Under each side of a quadcopter's speed controller runs a row of power transistors. Their heat, about 10 W a side, must reach the aluminium plate that forms the bay's floor. This part bridges the gap on one side. Datum: craft centre on the floor; x toward this side, mm.

- Above: a soft thermal pad from x 13.5 to 25.5 and y -30 to 30, its underside 3 above the floor.
- The floor has a shallow pocket inside x 11.5.
- Two M3 screws come up through the floor at (17.5, ±17.5). They must stand by themselves while the boards are stacked onto them.
- Two arm tubes, 20 wide, point at the centre at 45 and -45 degrees and end 49 from it. When an arm is slid in, something must stop it there, against a push by hand.
- 4,000 a year.

The gap is 3 mm, so 3 mm aluminium sheet fills it without machining the faces. Laser cutting gives the outline, and a jig places the two holes. Alloy 6061 conducts well: 10 W through 3 mm over 12 x 60 mm costs about 0.25 K, so the pad, not this part, limits the cooling.

The bar covers the pad's full width and starts 2 mm outside the floor's pocket, so it lies on solid plate.

The two holes are tapped M3. Each screw is driven up through the floor into the bar and then stands as a stud for the boards.

The arms' stops cost only some outline. An ear 8 mm wide runs out at 45 degrees from each end and stops 48.9 mm from the centre, 0.1 mm short of the tube. An arm pushed in meets the ear's end with its lower wall. The outline's corners are rounded by 1 mm.

The part in CadQuery (millimetres):

```python
"""Heat spreader."""

import math

import cadquery as cq

PLATE = 3
CORNER = 1
TUBE_FROM = 49
STACK = 35  # controller stack, 35 x 35 M3
SPREADER, SPREADER_EAR, STOP_PLAY = (13.5, 25.5, 60), 8, 0.1  # from, to, long: a bar under each row of transistors, whose ears stop the arms


def across_x(half):
    return half + [(x, -y) for x, y in reversed(half)]


# Carries the bridges' heat into the bottom plate and holds the stack screws; each ear ends at a tube's lower wall
start, end, long = SPREADER
tip, half = TUBE_FROM - STOP_PLAY, SPREADER_EAR / 2
ear = [((tip - t) / math.sqrt(2), (tip + t) / math.sqrt(2)) for t in (half, -half)]
side = [(start, long / 2), (ear[0][0] - ear[0][1] + long / 2, long / 2), *ear, (end, ear[1][1] - ear[1][0] + end)]
spreader = (
    cq.Workplane("XY")
    .polyline(across_x(side))
    .close()
    .extrude(PLATE)
    .edges("|Z")
    .fillet(CORNER)
    .faces(">Z")
    .workplane(origin=(0, 0, PLATE))
    .pushPoints(across_x([(STACK / 2, STACK / 2)]))
    .hole(3)  # tapped M3
)

result = spreader
```
